Design the tail piece that holds a drone's battery plug and wiring. Datum: body centre, underside of the lower plate; x right as seen looking aft, y aft, z up.

It sits between two plates, at z = 2 and 14, which clamp other parts and must not be held apart. Their aft edges lie at y = 33.3 in the middle and run back to 36.9 at x = ±10. Two fixed blocks flank it: each has a boss of 4.1 mm radius at (±13.67, 32.84) and a neck 7.6 mm wide, from (±17.4, 28.4) running inboard and forward at 40° to the x axis for 9.5 mm.

The panel XT60 faces aft, its mouth at (0, 64, 8.5): body 15.7 x 8.1, flange 34 x 12 x 2, two M3 screws 25 apart. Unplugging pulls 40 N. Two 4.5 mm leads at x = ±5.6, z = 10.5 run back to it, and between them a capacitor, 8 across, at z = 7.7 runs back to y = 40; they must not touch the plates' edges.

A 15 mm strap passes over at y = 49, pulling 16 N down; the pack's pad lies at z = 0 there. 150 a year.

The 40 N pull on the plug decides how this is made. It is a solid PETG print, built on its flat top, so the layers run along the pull and not across it.

Lobes at the front, 22 mm across, reach in ahead of the two bosses, so the blocks hold the piece without screws. The body is 11.6 mm high; two small rails underneath fill the last 0.4 mm to the plate.

One tunnel cradles the capacitor and both leads with 0.2 mm of play, and its sloping flanks print without support. Behind it a pocket of 16.1 x 8.5 mm takes the plug. Ears 5 mm thick hold heat-set M3 inserts, so the screws can be undone often.

Behind the plates a keel reaches down to z = 0 and gives the pack something to bear on. The body there is 19.2 mm wide, and the ears begin 0.5 mm behind the strap, so it cannot creep aft.

CAD program (build123d, mm):

```python
"""Plug holder. Keys round the two rear root blocks, between the plates. It cradles the capacitor, keeps the battery leads off the plates' edges,
and holds the XT60 on the centre line, clear of the propellers. The rear strap draws the pack up against its keel."""

from functools import cache
from math import cos, radians, sin
from build123d import *

PLATE_T = 2
TAKE_UP = 0.4
LEAD_IN = 0.4
GAP = 12
TOP_Z = PLATE_T + GAP
TAIL_Y = 33.3
FRONT = (18, -30.2, -25, 90.5)
REAR = (17.4, 28.4, 40, 108.5)
ROOT_SCREW = 5.8  # to each side of the arm
PRINT_H = GAP - TAKE_UP
PIP_D = 1.2  # width of the two rails underneath
BOSS_R = 4.1
BLOCK_BACK, BLOCK_NECK, NECK_R = -9.5, 3.8, 1.2
WING_TIP = 13.8
WING_ANGLE = 25
DUCT_END, DUCT_SHOULDER, DUCT_LIP, DUCT_HEEL = (9.2, 2.5), (8.4, 7.5), (2.4, 13.7), (-4.4, 8.4)
PRINT_PLAY = 0.2
CAP_D = 8
CAP_Z = 7.7
XT60_W = 15.7
XT60_H = 8.1
XT60_Y = 64
XT60_Z = 8.5
FLANGE_T = 2
FLANGE_PITCH = 25
POWER_D, POWER_X, POWER_Z = 4.5, 5.6, 10.5  # 12 AWG battery leads, on each side of the capacitor
HOLDER_FRONT, HOLDER_LOBE, HOLDER_HALF, RAIL_X = 26.5, 11, 9.6, 3.5
KEEL_Y, EAR_L = 41, 5
INSERT_D = 4


def arm_place(arm, hand):
    """The root of an arm; hand is 1 on the right and -1 on the left."""
    x, y, sweep, _ = arm
    return Location((hand * x, y, 0), sweep if hand > 0 else 180 - sweep)


def spot(place, x, y=0, z=0):
    return tuple((place * Pos(x, y, z)).position)


CORNERS = [(arm_place(arm, hand), arm[3], hand * way) for arm, way in ((FRONT, 1), (REAR, -1)) for hand in (1, -1)]
FRONT_ROOTS, REAR_ROOTS = CORNERS[:2], CORNERS[2:]
LONG_SCREWS = [spot(root, 0, way * side * ROOT_SCREW)[:2] for roots, way in ((FRONT_ROOTS, 1), (REAR_ROOTS, -1)) for root, _, side in roots]
FLANGE_HOLES = [(hand * FLANGE_PITCH / 2, 0) for hand in (1, -1)]


def outline(points):
    """A polygon through (x, y) or (x, y, corner radius)."""
    corners = [p[:2] for p in points]
    if sum(a[0] * b[1] - a[1] * b[0] for a, b in zip(corners, corners[1:] + corners[:1])) < 0:
        corners.reverse()
    with BuildSketch(mode=Mode.PRIVATE) as shape:
        Polygon(*corners, align=None)
        for x, y, radius in (p for p in points if len(p) == 3):
            fillet(shape.vertices().sort_by_distance((x, y, 0))[0], radius)
    return shape.sketch


def both_sides(half):
    return half + [(-x, *rest) for x, *rest in reversed(half) if x]


@cache
def block_plan():
    lean = radians(WING_ANGLE)
    flank = Vector(BOSS_R * sin(lean), -ROOT_SCREW - BOSS_R * cos(lean))
    along = Vector(cos(lean), sin(lean))
    tip = flank + along * ((WING_TIP + 1 - flank.X) / along.X)
    blank = outline([(BLOCK_BACK, -BLOCK_NECK, 0.8), (0, -BLOCK_NECK), (flank.X, flank.Y), (tip.X, tip.Y), (tip.X, 0), (DUCT_END[0], 0), DUCT_END,
                     (*DUCT_SHOULDER, 1), (*DUCT_LIP, 0.5), (*DUCT_HEEL, 2), (DUCT_HEEL[0], BLOCK_NECK, 2.5), (BLOCK_BACK, BLOCK_NECK, 0.8)])
    with BuildSketch(mode=Mode.PRIVATE) as plan:
        add(blank)
        with Locations((0, -ROOT_SCREW)):
            Circle(BOSS_R)
        fillet(plan.vertices().sort_by_distance((-BOSS_R, -BLOCK_NECK, 0))[0], NECK_R)
    return plan.sketch


def block_rooms(roots):
    """The outlines of a pair of root blocks on z = 0, with play, for a print that keys round them."""
    footprint = Face(block_plan().face().outer_wire().offset_2d(PRINT_PLAY))
    return [root * Rot(90 - 90 * side, 0, 0) * footprint for root, _, side in roots]


end, under, boss_y = XT60_Y - FLANGE_T, TOP_Z - PRINT_H, LONG_SCREWS[2][1]
ear = FLANGE_PITCH / 2 + INSERT_D
plan = outline(both_sides([(HOLDER_LOBE, HOLDER_FRONT), (HOLDER_LOBE, boss_y), (HOLDER_HALF, boss_y), (HOLDER_HALF, end - EAR_L, 0.5),
                           (ear, end - EAR_L, 1), (ear, end, 1)]))
rooms = block_rooms(REAR_ROOTS)
lead_way, cap_way = POWER_D + PRINT_PLAY, CAP_D + PRINT_PLAY
flank = sin(radians(45)) / 2
vee = outline(both_sides([(flank * cap_way, CAP_Z - flank * cap_way), (POWER_X + flank * lead_way, POWER_Z - flank * lead_way), (POWER_X, POWER_Z)]))
with BuildPart() as holder:
    extrude(Plane.XY.offset(under) * plan, PRINT_H, dir=(0, 0, 1))
    extrude(rooms, TOP_Z, dir=(0, 0, 1), mode=Mode.SUBTRACT)
    with Locations((0, KEEL_Y, 0)):
        Box(2 * HOLDER_HALF, end - EAR_L - KEEL_Y, under, align=(Align.CENTER, Align.MIN, Align.MIN))
    with BuildSketch(Plane.XZ):  # the tunnel for leads and capacitor, with flanks that print without support
        add(vee)
        with Locations((0, POWER_Z)):
            SlotCenterToCenter(2 * POWER_X, lead_way)
        with Locations((0, CAP_Z)):
            Circle(cap_way / 2)
    extrude(amount=-KEEL_Y, mode=Mode.SUBTRACT)
    with BuildSketch(Plane.XZ.offset(-KEEL_Y)):  # the plug's pocket
        with Locations((0, XT60_Z)):
            Rectangle(XT60_W + 2 * PRINT_PLAY, XT60_H + 2 * PRINT_PLAY)
    extrude(amount=KEEL_Y - end, mode=Mode.SUBTRACT)
    with BuildSketch(Plane.XZ.offset(-end)):
        with Locations((0, XT60_Z)), Locations(FLANGE_HOLES):
            Circle(INSERT_D / 2)
    extrude(amount=EAR_L, mode=Mode.SUBTRACT)
    chamfer([e for mouth in holder.faces().sort_by(Axis.Y)[-1].inner_wires() for e in mouth.edges()], LEAD_IN)
    with Locations([(hand * RAIL_X, HOLDER_FRONT, under) for hand in (1, -1)]):  # rails span the take-up midway between the roots, where the plates spring
        Box(PIP_D, TAIL_Y - HOLDER_FRONT, TAKE_UP, align=(Align.CENTER, Align.MIN, Align.MAX))

result = holder.part
```
